- Holds a tiny fixed camera in the nose of an indoor drone, upright, and shields its lens.
- Datum: the camera's axis and the front face of the nose; "ahead" is out of the nose.
- Nose: a bore of 8.42 mm, 2.6 mm deep and open to the inside, with a flat 3.97 mm above the axis. The face round it is 10.2 mm across. Over it a brow stands 3.7 mm further ahead; its flat underside is 5.1 mm above the axis and reaches past the face on both sides. Grille bars stand out of the nose from 5.6 mm to either side of the axis.
- Camera: holder 6.4 mm across and 4 mm long, its front level with the nose's face. It has flats 2.6 mm from the axis at top, left and right. The lens barrel is 5 mm across and reaches 1.1 mm ahead; the domed glass in it reaches 1.35 mm.
- The camera is put in from behind, and its ribbon leaves that way.
- Loads: light knocks on the nose.
- 200,000 a year, one per craft.

Two things must come out right without adjustment: the picture's horizon and the lens's protection. A small ABS injection moulding does both.

Its 8.3 mm spigot fills the nose's bore and has a flat 3.9 mm above the axis, so it enters one way only. But the flat is short: with 0.07 mm over it and 0.06 mm of room round the spigot, it alone would let the housing turn by up to 6 degrees either way before the cement sets, and the horizon with it. So the flange's upper half is square, 10.2 mm wide with a flat top 5.05 mm above the axis, close under the brow. That holds the turn to (0.05 + 0.06) / 5.1 = 0.022 rad, or 1.2 degrees; the camera's room in its pocket adds 1 degree. The pocket inside repeats the camera's three flats with 0.03 to 0.05 mm of room, and a wider mouth at the back leads the camera in. Both joints are cemented.

The flange is 10.2 mm across, to match the nose, which leaves 0.5 mm to the grille bars on each side. It stands 1.7 mm ahead. The brow stops a wall 2.35 mm ahead of the lens. The lens ends at 1.35 mm, so a smaller flat thing under the brow meets the flange first, by 0.35 mm. A flange 1.4 mm ahead would lead by only 0.05 mm, and the tolerances of camera and moulding can use that up. The 5.1 mm opening lets the barrel through and leaves a shoulder that stops the 6.4 mm holder. A shallow dish, 0.4 mm deep, widens the opening toward the front. The mould parts round the flange's rim.

The part in FreeCAD (millimetres):

```python
"""Camera housing."""

import math

import FreeCAD as App
import Part
from FreeCAD import Vector

HOUSING_D = 10.2
HOUSING_OUT = 1.7                              # surely ahead of the lens
FLANGE_TOP = 5.05                              # a flat close under the brow, which keeps the horizon level
SPIGOT_D = 8.3
SPIGOT_L = 2.6
CAMERA_D = 6.4
LENS_D = 5
CAMERA_FLATS = 5.2                             # on three sides of its holder, so that it goes in upright only


def camera_outline(z, by=0.0):
    """The camera's holder, seen along its axis."""
    r, flat = CAMERA_D / 2 + by, CAMERA_FLATS / 2 + by
    end = math.sqrt(r ** 2 - flat ** 2)        # where the flats meet the round
    mid = r / math.sqrt(2)
    return Part.Wire([
        Part.Arc(Vector(-flat, -end, z), Vector(0, -r, z), Vector(flat, -end, z)).toShape(),
        Part.LineSegment(Vector(flat, -end, z), Vector(flat, end, z)).toShape(),
        Part.Arc(Vector(flat, end, z), Vector(mid, mid, z), Vector(end, flat, z)).toShape(),
        Part.LineSegment(Vector(end, flat, z), Vector(-end, flat, z)).toShape(),
        Part.Arc(Vector(-end, flat, z), Vector(-mid, mid, z), Vector(-flat, end, z)).toShape(),
        Part.LineSegment(Vector(-flat, end, z), Vector(-flat, -end, z)).toShape(),
    ])


def make_camera_housing():
    """The camera's axis is z: +z is ahead, +y is up in the craft, and z = 0 lies on the nose's front face."""
    r, opening = HOUSING_D / 2, LENS_D / 2 + 0.05

    # the flange: round below, square above
    rim = Part.Arc(Vector(-r, 0, 0), Vector(0, -r, 0), Vector(r, 0, 0)).toShape()
    sides = Part.makePolygon([Vector(r, 0, 0), Vector(r, FLANGE_TOP, 0), Vector(-r, FLANGE_TOP, 0), Vector(-r, 0, 0)])
    flange = Part.Face(Part.Wire([rim] + sides.Edges)).extrude(Vector(0, 0, HOUSING_OUT))
    flange = flange.makeChamfer(0.4, [e for e in flange.Edges if e.CenterOfMass.z > HOUSING_OUT - 0.01])

    # the spigot
    tip = Part.makeCone(SPIGOT_D / 2 - 0.2, SPIGOT_D / 2, 0.4, Vector(0, 0, -SPIGOT_L))
    spigot = Part.makeCylinder(SPIGOT_D / 2, SPIGOT_L - 0.4, Vector(0, 0, 0.4 - SPIGOT_L))
    housing = flange.fuse(spigot).fuse(tip).removeSplitter()

    # the lens's opening, flared ahead
    housing = housing.cut(Part.makeCylinder(opening, SPIGOT_L + HOUSING_OUT - 0.4, Vector(0, 0, -SPIGOT_L)))
    housing = housing.cut(Part.makeCone(opening, 3.9, 0.4, Vector(0, 0, HOUSING_OUT - 0.4)))

    # the camera's pocket, with its lead-in
    outlines = [camera_outline(z, by) for z, by in ((-SPIGOT_L, 0.3), (0.4 - SPIGOT_L, 0.05), (0, 0.03))]
    housing = housing.cut(Part.makeLoft(outlines, True, True))

    return housing.cut(Part.makeBox(8, 2, SPIGOT_L, Vector(-4, SPIGOT_D / 2 - 0.25, -SPIGOT_L)))


result = make_camera_housing()
Part.show(result)
```
